The encoder and the plugs of a servo motor sit in a short chamber at its rear, and this part is the chamber's wall. From its front face, a shield spigot of 141.9 mm enters 10 mm, with a 4 mm dowel 30 mm to the right of the axis, seen from the rear, and 71 mm above it; at 68 mm a cover with the same spigot closes it, held by four M4 screws 71.5 mm to each side and 30 mm up and down. Two box connectors sit on top, 40 mm back and 27.75 mm each side of the middle, each with a 31.8 mm skirt, a 42.5 mm square gasket and four M3 screws 31.75 mm apart. M5 x 50 screws at 82 mm radius, 31° from level, fix it through the 10 mm shield to the main housing, whose section is 162 mm over four 105 mm lands. Dust and water jets must stay out (IP65). Make 300 a year.

The gaskets decide which way up the section goes. The body's extrusion has grooves on three sides and one plain side; a groove under a gasket would be a leak, so here the plain land is on top. That lets one 6063-T6 extrusion serve this piece and the main housing.

A 142 mm bore runs right through, with a 20° lead-in at each end for the O-rings. Each connector drops through a 33 mm hole that spans 23.5 to 56.5 mm, so both 10 mm spigots clear it. The M3 threads are blind, 6 mm deep, with 3.3 mm of metal left under the drill where the wall is thinnest, so no screw opens a way in. The long screws' heads sink 38 mm from the rear. That leaves 30 mm of housing and 10 mm of shield under the head, and 10 mm of thread engaged.

The model, in build123d:

```python
"""Rear housing."""

from math import cos, radians, sin, tan
from build123d import *

FLANGE_T = 22
SCREW_CIRCLE, SCREW_SPREAD = 164, 14  # a screw this many degrees to each side of a diagonal
SCREW_HOLE = 5.8
SCREW_BORE = 9.5
BODY_W, LAND_W, NOTCH_R, EDGE_R = 162, 105, 10, 0.8
GROOVE_DEPTH, GROOVE_W, GROOVE_PITCH, SIDE_GROOVES = 3, 10, 16.5, 5
TOP_GROOVES = [(-25.5, 11), (-8.25, 10), (8.25, 10), (25.5, 11)]  # middle, width
HOUSING_L = 304
SHIELD_T = 10
REAR_L = 68
HOUSING_AT = FLANGE_T
SHIELD_AT = HOUSING_AT + HOUSING_L
REAR_AT = SHIELD_AT + SHIELD_T
REAR_REGISTER = 142
MOUTH_L, MOUTH_ANGLE = 2.5, 20  # ISO 3601-2 lead-in of each bore that an O-ring enters
DOWEL_X = 30
DOWEL_Y = 71
DOWEL_HOLE = 4.4
DOWEL_DEPTH = 7
LONG_SCREW_SINK = 38
COVER_SCREW_X = 71.5
COVER_SCREW_Y = 30
PITCH = {3: 0.5, 4: 0.7, 5: 0.8}  # ISO 261 coarse threads
COVER_THREAD = 12
SMALL_THREAD = 6
SHELL_X, SHELL_AT, SHELL_HOLE = 27.75, 376, 33
BASE_HOLES = 31.75


def polar(radius, angle):
    return radius * cos(radians(angle)), radius * sin(radians(angle))


BODY_SCREWS = [polar(SCREW_CIRCLE / 2, corner + side * SCREW_SPREAD) for corner in range(45, 360, 90) for side in (-1, 1)]
LONG_SCREWS = [(x, y) for x, y in BODY_SCREWS if abs(x) > abs(y)]
COVER_SCREWS = [(i * COVER_SCREW_X, j * COVER_SCREW_Y) for i, j in ((1, 1), (-1, 1), (-1, -1), (1, -1))]
BASE_SCREWS = [(i * BASE_HOLES / 2, j * BASE_HOLES / 2) for i, j in ((1, 1), (-1, 1), (-1, -1), (1, -1))]
LOW = (Align.CENTER, Align.CENTER, Align.MIN)
HIGH = (Align.CENTER, Align.CENTER, Align.MAX)


def rounded(corners, plane=Plane.XY):
    """A closed outline through corners (u, v) or (u, v, radius)."""
    with BuildSketch(plane) as outline:
        Polygon(*[c[:2] for c in corners], align=None)
        for radius in sorted({c[2] for c in corners if len(c) > 2}):
            spots = [Vector(c[:2]) for c in corners if c[2:] == (radius,)]
            fillet([v for v in outline.vertices() if any((Vector(v) - s).length < 1e-6 for s in spots)], radius)
    return outline.sketch


def half_section(corners):
    """The outline (radius, z) of a piece that is revolved about z."""
    return rounded(corners, Plane.XZ)


def profile(top=(), sides=(), bottom=()):
    """Corners of the body's section, anticlockwise; each land takes its grooves as (middle, width)."""
    out, land, floor = BODY_W / 2, LAND_W / 2, BODY_W / 2 - GROOVE_DEPTH
    corners = []
    for quarter, grooves in enumerate((sides, top, sides, bottom)):
        face = [(out, -land, EDGE_R)]
        for middle, width in grooves:
            a, b = middle - width / 2, middle + width / 2
            face += [(out, a, EDGE_R), (floor, a, EDGE_R), (floor, b, EDGE_R), (out, b, EDGE_R)]
        face += [(out, land, EDGE_R), (land, land, NOTCH_R)]
        for _ in range(quarter):
            face = [(-y, x, r) for x, y, r in face]
        corners += face
    return corners


SIDES = [((k - (SIDE_GROOVES - 1) / 2) * GROOVE_PITCH, GROOVE_W) for k in range(SIDE_GROOVES)]
REAR_PROFILE = profile(bottom=TOP_GROOVES, sides=SIDES)  # the same extrusion, turned over


def mouth(register, face, way):
    """Corners (radius, z) of a bore's lead-in, from its face inward."""
    return [(register / 2 + MOUTH_L * tan(radians(MOUTH_ANGLE)), face), (register / 2, face + way * MOUTH_L)]


def tap_drill_depth(size, depth):
    return depth + 3 * PITCH[size]


def tapped(size, depth):
    """A blind metric thread, down from each of the current locations."""
    Cylinder(size / 2, depth, align=HIGH, mode=Mode.SUBTRACT)
    Cylinder((size - PITCH[size]) / 2, tap_drill_depth(size, depth), align=HIGH, mode=Mode.SUBTRACT)


def top_land(z):
    """The top land, z behind a piece's front face."""
    return Plane((0, BODY_W / 2, z), x_dir=(-1, 0, 0), z_dir=(0, 1, 0))


with BuildPart() as housing:
    extrude(rounded(REAR_PROFILE), REAR_L)
    revolve(half_section([(0, 0), *mouth(REAR_REGISTER, 0, 1), *mouth(REAR_REGISTER, REAR_L, -1)[::-1], (0, REAR_L)]), Axis.Z, mode=Mode.SUBTRACT)
    with Locations((DOWEL_X, DOWEL_Y)):
        Cylinder(DOWEL_HOLE / 2, DOWEL_DEPTH, align=LOW, mode=Mode.SUBTRACT)
    with Locations((0, 0, REAR_L)):
        with Locations(*LONG_SCREWS):
            CounterBoreHole(SCREW_HOLE / 2, SCREW_BORE / 2, LONG_SCREW_SINK)
        with Locations(*COVER_SCREWS):
            tapped(4, COVER_THREAD)
    with Locations(top_land(SHELL_AT - REAR_AT)), Locations((-SHELL_X, 0), (SHELL_X, 0)):
        Hole(SHELL_HOLE / 2, BODY_W / 4)
        with Locations(*BASE_SCREWS):
            tapped(3, SMALL_THREAD)

result = housing.part
```
